Please design the screw that tightens the clamp of a boring bar and guides it sideways. Measure everything down from the face under its head.

- Clamp: hole 5.1 mm wide and 5.8 mm long, edge chamfered 0.25 mm, from 0 to 4.4 mm. The head lies in an 8.7 mm recess with a 0.3 mm corner radius. The clamp slides 0.35 mm either way along the hole.
- Spring: inside diameter 5.5 mm, from 4.4 to 11 mm.
- Body: M5 x 0.8 thread from 11 to 23 mm, open below. The tip may not stand out.

The operator tightens it to 3.9 N·m with a no. 15 hexalobular key, which gives up to 4.8 kN of tension. Three turns back must free the clamp with at least 4 mm of thread still engaged. It is worked at every insert change, in emulsion and chips. Head height is limited to 4 mm, to leave room for chips in the bore. Yearly need: 5,000.

Tension is modest for an M5: 4,800 N / 14.2 mm² = 338 MPa. Repeated tightening through a small socket is the harder duty, so I use 42CrMo4, cold-headed with its socket, thread rolled, then hardened and blackened.

The screw is 20 mm long under the head. That puts 9 mm in the body's thread and keeps the tip 3 mm inside. After three turns, 2.4 mm, there is still 6.6 mm engaged.

The first 8 mm are plain, 5 mm in diameter. The clamp's hole ends at 4.4 mm, so it always slides on smooth shank and never on thread.

The head is 8 mm across, which leaves 0.35 mm all round in the recess, just the clamp's slide. Its lower edge is rounded 0.3 mm to suit the recess corner, and the 0.2 mm neck radius fits inside the hole's chamfer. It is 3 mm high with a domed top; the socket goes 1.5 mm deep and leaves 1.5 mm of head below it.

The part in build123d (millimetres):

```python
"""Clamp screw."""

from build123d import *

SEAT_R = 0.3  # corner of the head's seat, and the head's edge that lies in it
SOCKET_A, SOCKET_B, FLUTE_R, LOBE_R, SOCKET_DEPTH = 3.35, 2.4, 0.65, 0.27, 1.5
SCREW_D = 5
SCREW_PITCH = 0.8
SCREW_L = 20
NECK_R = 0.2
BUTTON_D, BUTTON_RIM, BUTTON_H, BUTTON_FLAT, BUTTON_R = 8, 1.5, 3, 4.4, 4


def socket_face():
    with BuildSketch(mode=Mode.PRIVATE) as socket:
        Circle(SOCKET_A / 2)
        with PolarLocations(SOCKET_B / 2 + FLUTE_R, 6):
            Circle(FLUTE_R, mode=Mode.SUBTRACT)
        fillet(socket.vertices(), LOBE_R)
    return socket.sketch


r, rim, lead = SCREW_D / 2, BUTTON_D / 2, SCREW_PITCH / 2
with BuildPart() as screw:
    with BuildSketch(Plane.XZ):
        with BuildLine():
            side = Polyline((BUTTON_FLAT / 2, BUTTON_H), (0, BUTTON_H), (0, -SCREW_L), (r - lead, -SCREW_L),
                            (r, lead - SCREW_L), (r, 0), (rim, 0), (rim, BUTTON_RIM))
            RadiusArc(side @ 0, side @ 1, BUTTON_R)
        make_face()
    revolve()
    fillet(screw.edges().filter_by_position(Axis.Z, 0, 0).sort_by(SortBy.LENGTH)[0], NECK_R)
    fillet(screw.edges().filter_by_position(Axis.Z, -0.01, 0.01).sort_by(SortBy.LENGTH)[-1], SEAT_R)
    with BuildSketch(Plane.XY.offset(BUTTON_H)):
        add(socket_face())
    extrude(amount=-SOCKET_DEPTH, mode=Mode.SUBTRACT)

result = screw.part
```
